How do we get a 4 mm bundle of loose wires into a wrist that swings ±135°, without rubbing on the fixed pivot round them? The bundle should lie still where it enters the wrist and take the swing as a coil outside it. This part leads it, turns with the wrist, and holds the tie.

Zero is the inner side face of the wrist's bearing, outward plus. Behind it the wrist has a Ø41 seat, 2.5 mm deep, open inward through Ø36. The bearing's inner ring stands still and must not be touched. The fixed pivot has a Ø28 bore and reaches +19.5. A cover's inside is at about +42. The coil lies beyond the pivot, and the wires bear a 7 mm radius.

A plug of 9.9 x 6.9 mm must pass through. The wires are greased; no other load. 400 a year.

The wires must turn with the wrist as far as a tie beyond the fixed pivot, so the part is a tube on a flange. It is turned from acetal, which slides well and does not cut insulation.

The flange, Ø41.08, is pressed into the Ø41 seat. It is 2 mm thick in a seat of 2.5 mm, so it stays 0.5 mm clear of the bearing.

The tube is Ø18 with a Ø14 bore. The plug, 12.1 mm across its corners, passes through, and 5 mm of air is left to the pivot's bore. A 4 mm bundle that coils on Ø18 bends at about 11 mm radius, well above its 7 mm.

The tube reaches +37, which gives the coil 17.5 mm of length beyond the pivot and leaves about 5 mm to the cover. A notch 9 mm wide and 7 mm deep in its end lets the wires out sideways without a kink. A 4.5 mm hole beside it takes the cable tie. The bore has a 1 mm chamfer at the flange, where the wires enter the wrist.

The part in build123d (millimetres):

```python
"""Wrist sleeve."""

import math
from collections import namedtuple
from build123d import *

STOCK = 2
CHAMFER = 0.5


def level(z, up=1, x=0):
    return Plane((x, 0, z), x_dir=(1, 0, 0), z_dir=(0, 0, up))


def across(x, ahead=1, z=0):
    """A plane square to x; its own x runs along z."""
    return Plane((x, 0, z), x_dir=(0, 0, 1), z_dir=(ahead, 0, 0))


Seat = namedtuple("Seat", "plane d depth cored fit", defaults=(0, False))  # a round bore; one that fits has a lead-in
Flat = namedtuple("Flat", "plane u0 u1 v0 v1 height r", defaults=(STOCK + 1, 11))  # a face or pocket, cleared to a height above it
Under = namedtuple("Under", "plane d height cored")  # a face on the far side of a wall, reached through its bore
Taps = namedtuple("Taps", "plane points d depth through", defaults=(False,))
Drills = namedtuple("Drills", "plane points d depth")
Reams = namedtuple("Reams", "plane points d depth through", defaults=(False,))
Track = namedtuple("Track", "plane r start end width depth")  # a round-ended groove along an arc
Slot = namedtuple("Slot", "plane d depth travel")  # a hole that is drawn out by travel each way along the plane's x
Homes = namedtuple("Homes", "plane points d depth", defaults=(3, 3.5))
PITCH = {2.5: 0.45, 3: 0.5, 4: 0.7, 5: 0.8, 6: 1, 8: 1.25}


def polar(r, angle):
    return r * math.cos(math.radians(angle)), r * math.sin(math.radians(angle))


def spot(plane, point):
    return Plane(plane.from_local_coords(point), x_dir=plane.x_dir, z_dir=plane.z_dir)


def rod(plane, d, z0, z1):
    return Solid.make_cylinder(d / 2, abs(z1 - z0), plane.offset(min(z0, z1)))


def spun(profile, plane=Plane.XY):
    """A closed (radius, z) profile revolved about the plane's normal."""
    outline = Wire.make_polygon([plane.from_local_coords((r, 0, z)) for r, z in profile])
    return Solid.revolve(Face(outline), 360, Axis(plane.origin, plane.z_dir))


def slab(plane, u0, u1, v0, v1, z0, z1, r=0, taper=0):
    outline = Face(Wire.make_polygon([(u0, v0), (u1, v0), (u1, v1), (u0, v1)]))
    outline = plane.offset(z0) * (outline.fillet_2d(r, outline.vertices()) if r else outline)
    way = plane.z_dir * (z1 - z0)
    return Solid.extrude_taper(outline, way, taper) if taper else Solid.extrude(outline, way)


def track(plane, r, start, end, width, depth):
    """A solid that follows an arc, below the plane, with round ends."""
    half, middle = width / 2, (start + end) / 2
    flank = lambda radius: Edge.make_three_point_arc(*(polar(radius, a) for a in (start, middle, end)))
    cap = lambda a, way: Edge.make_three_point_arc(polar(r - half, a), Vector(polar(r, a)) + Vector(polar(half, a + 90 * way)), polar(r + half, a))
    return Solid.extrude(plane * Face(Wire([flank(r + half), cap(end, 1), flank(r - half), cap(start, -1)])), plane.z_dir * -depth)


def drilled(cut):
    """The depth of the full-size hole under a blind thread."""
    return cut.depth + 3 * PITCH[cut.d]


def removed(cut):
    """The solids that one feature takes away."""
    if isinstance(cut, Flat):
        return [slab(*cut[:5], 0, cut.height, cut.r)]
    if isinstance(cut, Track):
        return [track(*cut)]
    if isinstance(cut, Under):
        return [rod(cut.plane, cut.d, -cut.height, 0)]
    r = cut.d / 2
    if isinstance(cut, Slot):
        half = [Edge.make_three_point_arc((cut.travel, -r), (cut.travel + r, 0), (cut.travel, r)), Edge.make_line((cut.travel, r), (-cut.travel, r))]
        return [Solid.extrude(cut.plane * Face(Wire([*half, *(edge.rotate(Axis.Z, 180) for edge in half)])), cut.plane.z_dir * -cut.depth)]
    if isinstance(cut, Seat):
        mouth = [(r, -CHAMFER), (r + CHAMFER, 0)] if cut.fit else [(r, 0)]
        return [spun([(0, 0), (0, -cut.depth), (r, -cut.depth), *mouth], cut.plane)]
    floor = [(0, -cut.depth - 0.6 * r * isinstance(cut, Homes))]
    if isinstance(cut, (Taps, Reams)) and not cut.through:
        core, end = (r - PITCH[cut.d] / 2, drilled(cut)) if isinstance(cut, Taps) else (r - 0.1, cut.depth + 1)
        floor = [(0, -end - 0.36 * core), (core, -end), (core, -cut.depth)]
    return [spun([(0, 0), *floor, (r, -cut.depth), (r, 0)], spot(cut.plane, p)) for p in cut.points]


def machine(cuts):
    """Cuts the features, one after the other, from the piece that is being built."""
    for cut in cuts:
        add(removed(cut), mode=Mode.SUBTRACT, clean=False)


def stepped(outside, inside, chamfer=CHAMFER):
    """A turned profile from steps (diameter, from, to) along z.
    An outward corner is chamfered if both its edges are longer than 2.2 chamfers: here only the bore's, at the flange."""
    points = [(d / 2, z) for d, *span in outside for z in span] + [(d / 2, z) for d, *span in inside for z in span][::-1]
    out = []
    for a, b, c in zip(points[-1:] + points, points, points[1:] + points[:1]):
        before, after = math.dist(a, b), math.dist(b, c)
        if b[0] and min(before, after) > 2.2 * chamfer and (b[0] - a[0]) * (c[1] - b[1]) > (b[1] - a[1]) * (c[0] - b[0]):
            out += [tuple(q + (p - q) * chamfer / far for p, q in zip(other, b)) for other, far in ((a, before), (c, after))]
        else:
            out.append(b)
    return out


SLEEVE_5_SEAT = 41
SLEEVE_5_FLANGE = 2.5
SLEEVE_5_D, SLEEVE_5_BORE, SLEEVE_5_LENGTH, SLEEVE_5_NOTCH = 18, 14, 37, 7
SLEEVE_5_PROFILE = stepped([(SLEEVE_5_SEAT + 0.08, -SLEEVE_5_FLANGE, -0.5), (SLEEVE_5_D, -0.5, SLEEVE_5_LENGTH)], [(SLEEVE_5_BORE, -SLEEVE_5_FLANGE, SLEEVE_5_LENGTH)], 1)
SLEEVE_5_CUTS = [Flat(level(SLEEVE_5_LENGTH - SLEEVE_5_NOTCH), -4.5, 4.5, 0, SLEEVE_5_D, SLEEVE_5_NOTCH, 4.2), Drills(across(SLEEVE_5_D / 2, 1, SLEEVE_5_LENGTH - 8), [(0, 0)], 4.5, 4)]
profile = SLEEVE_5_PROFILE
cuts = SLEEVE_5_CUTS

with BuildPart() as piece:
    with BuildSketch(Plane.XZ):
        Polygon(*profile, align=None)
    revolve(axis=Axis.Z)
    machine(cuts)

result = piece.part
```
